Design the upper rear edge member of a circuit breaker's welded stand. It joins the legs, carries the roof and takes two of the four lifting eyes.

Lengths count from its left end, depths from the frame's rear face.

- The frame is 2,490 mm long. Three legs and, at the right end, a cabinet post end 63 mm below the roof's underside, at 0–70, 925–995, 1,910–1,980 and 2,420–2,490 mm.
- The 3 mm roof lies flat on it. Cross members meet it from the front, with their tops flush with its own.
- M16 lifting eyes stand at 655 and 2,150 mm, 35 mm in from the rear face. Their nuts have 30 mm washers.
- Hinges of two rear doors are welded to its rear face, on an axis 38 mm below its top.
- The breaker weighs up to 1,250 kg and hangs on vertical slings. One eye may take a third of it: 4.1 kN.
- Outdoors, in rain. 200 a year.

One length of 63 × 63 × 6 mm angle does all these jobs, with one flange level on top and the other hanging at the rear. It is S235, sawn to 2,490 mm, drilled, welded in and painted with the frame.

The hanging flange fills the 63 mm between the roof and the legs, so the rail stands directly on them. Its flat outer face takes the door hinges. The level flange supports the roof and gives the cross members a ledge to go under.

The two 17.5 mm holes for the eyes lie 35 mm from the rear face, almost in the middle of the free ledge. A 30 mm washer therefore sits flat, with 13 mm or more on each side.

Lifting is the hardest load. The left eye pulls between two legs 925 mm apart: 4.1 kN × 620 × 305/925 = 840 N m. At the drilled section, with a modulus of about 5,700 mm³, that gives some 150 MPa against a yield of 235. The welded roof helps further.

The model, in CadQuery:

```python
"""Rear top rail."""

import cadquery as cq

HALF_DEPTH = 380
RAIL = 63
ANGLE_WALL = 6
LEG_X = (-960, -35, 950)  # heels of the legs
LEFT, RIGHT = LEG_X[0], 1530
EYE_X, EYE_Y = (-305, 1190), 345
CLEARANCE = {4: 4.5, 5: 5.5, 6: 6.6, 8: 9, 10: 11, 12: 13.5, 16: 17.5}

HANGING_ANGLE = [(0, 0), (-RAIL, 0), (-RAIL, -ANGLE_WALL), (-ANGLE_WALL, -ANGLE_WALL), (-ANGLE_WALL, -RAIL), (0, -RAIL)]

result = (
    cq.Workplane("YZ")
    .polyline(HANGING_ANGLE)
    .close()
    .extrude(RIGHT - LEFT)
    .copyWorkplane(cq.Workplane("XY"))
    .pushPoints([(x - LEFT, EYE_Y - HALF_DEPTH) for x in EYE_X])
    .circle(CLEARANCE[16] / 2)
    .cutBlind(-ANGLE_WALL)
)
```
